Please design the cover that closes the motor box on a welding robot's elbow, against spatter and knocks. It carries no load.

Datum: the motor's axis, in the box's milled rim plane, with z outward. The rim's outline has corners at (−60, −60), (−14, −116), (116, −116), (58, 60) and (−60, 60), rounded 26 to 28. It has M4 threads at (0, 54), (82, −30), (40, −110) and (−54, −36). The motor stands out of the box: 80 square up to z = 19, then 76 round up to z = 47. Its encoder plug points toward −y at z = 33, and plug and lead need the room out to y = −90. The cover may stand up to 100 off the rim. It comes off for service, so the screws must be reachable from outside. Quantity: 400 a year.

A five-cornered hood this deep would need welded corners in sheet, and 400 a year does not pay for a die. I make it as an A356 sand casting, poured crown up. The hollow is open at the rim and tapers 1.5°, so the pattern draws without a core.

The outside follows the box's outline. The wall is 4 mm and the crown's edge is rounded 20. It stands 88 high, which leaves 84 inside over a motor that reaches 47.

The four screw positions lie only 5 to 6 mm from the edge. Each screw gets a notch in the side, open outward, with a floor 8 mm thick. A short M4 screw then holds the cover, and a straight key reaches its head. Only the rim, the screw holes and the 8.5 mm spot faces are machined.

The part in CadQuery (millimetres):

```python
"""Motor cover."""

import math
import cadquery as cq

DRAFT = 1.5
CLEARANCE = {3: 3.4, 4: 4.5, 5: 5.5, 6: 6.6, 8: 9, 10: 11, 12: 13.5, 16: 18}  # ISO 273 holes

COVER_WALL, COVER_GRIP = 4, 8

MOTOR_COVER_HIGH = 88
MOTOR_COVER_EDGE = 20
MOTOR_COVER_CORNERS = [(-60, -60), (-14, -116), (116, -116), (58, 60), (-60, 60)]
MOTOR_COVER_SCREWS = [(0, 54), (82, -30), (40, -110), (-54, -36)]
MOTOR_COVER_OPENINGS = (90, 18, -90, 180)


def screw_notch():
    """A notch round a screw at the origin, open toward +X, with its mouth at z = 0 and its floor rounded."""
    radius = 6.5 + (MOTOR_COVER_HIGH - COVER_GRIP) * math.tan(math.radians(2))
    reach, wide = 14, radius + 2
    # direction from each centre to where the flanks touch its arc
    c = (radius - wide) / reach
    s = math.sqrt(1 - c**2)
    return (
        cq.Workplane("XY")
        .moveTo(radius * c, -radius * s)
        .lineTo(reach + wide * c, -wide * s)
        .threePointArc((reach + wide, 0), (reach + wide * c, wide * s))
        .lineTo(radius * c, radius * s)
        .threePointArc((-radius, 0), (radius * c, -radius * s))
        .close()
        .extrude(MOTOR_COVER_HIGH + 1 - (COVER_GRIP + 1.5), taper=2)
        .faces(">Z")
        .edges()
        .fillet(2)
        .mirror("XY")
    )


outline = (
    cq.Sketch()
    .polygon(MOTOR_COVER_CORNERS + MOTOR_COVER_CORNERS[:1])
    .vertices("not >Y")
    .fillet(28)
    .reset()
    .vertices(">Y")
    .fillet(26)
    .reset()
)

# The solid cover
block = (
    cq.Workplane("XY", origin=(0, 0, -2))
    .placeSketch(outline)
    .extrude(MOTOR_COVER_HIGH + 2, taper=DRAFT)
)
blank = block.faces(">Z").edges().fillet(MOTOR_COVER_EDGE)

# A notch for each screw, open toward its angle
notch = screw_notch()
for (x, y), angle in zip(MOTOR_COVER_SCREWS, MOTOR_COVER_OPENINGS):
    blank = blank.cut(
        notch.rotate((0, 0, 0), (0, 0, 1), angle).translate((x, y, MOTOR_COVER_HIGH + 1))
    )

# The cover's hollow, less the screw bosses
hollow = (
    block.faces("<Z")
    .wires()
    .toPending()
    .offset2D(-COVER_WALL)
    .extrude(MOTOR_COVER_HIGH - COVER_WALL + 2, taper=DRAFT, combine=False)
    .faces(">Z")
    .edges()
    .fillet(MOTOR_COVER_EDGE - COVER_WALL)
)
boss_high = MOTOR_COVER_HIGH + 5
boss = cq.Solid.makeCone(10, 10 + boss_high * math.tan(math.radians(2)), boss_high)
bosses = (
    cq.Workplane("XY", origin=(0, 0, -5))
    .pushPoints(MOTOR_COVER_SCREWS)
    .eachpoint(lambda loc: boss.moved(loc))
)
hollow = hollow.cut(bosses)

# Machined features
rim = cq.Workplane("XY", origin=(28, -28, -3)).rect(200, 200).extrude(3)
screw_holes = (
    cq.Workplane("XY")
    .pushPoints(MOTOR_COVER_SCREWS)
    .circle(CLEARANCE[4] / 2)
    .extrude(COVER_GRIP + 2)
)
spot_faces = (
    cq.Workplane("XY", origin=(0, 0, COVER_GRIP))
    .pushPoints(MOTOR_COVER_SCREWS)
    .circle(8.5 / 2)
    .extrude(2)
)

result = blank.cut(hollow).cut(rim).cut(screw_holes).cut(spot_faces)
```
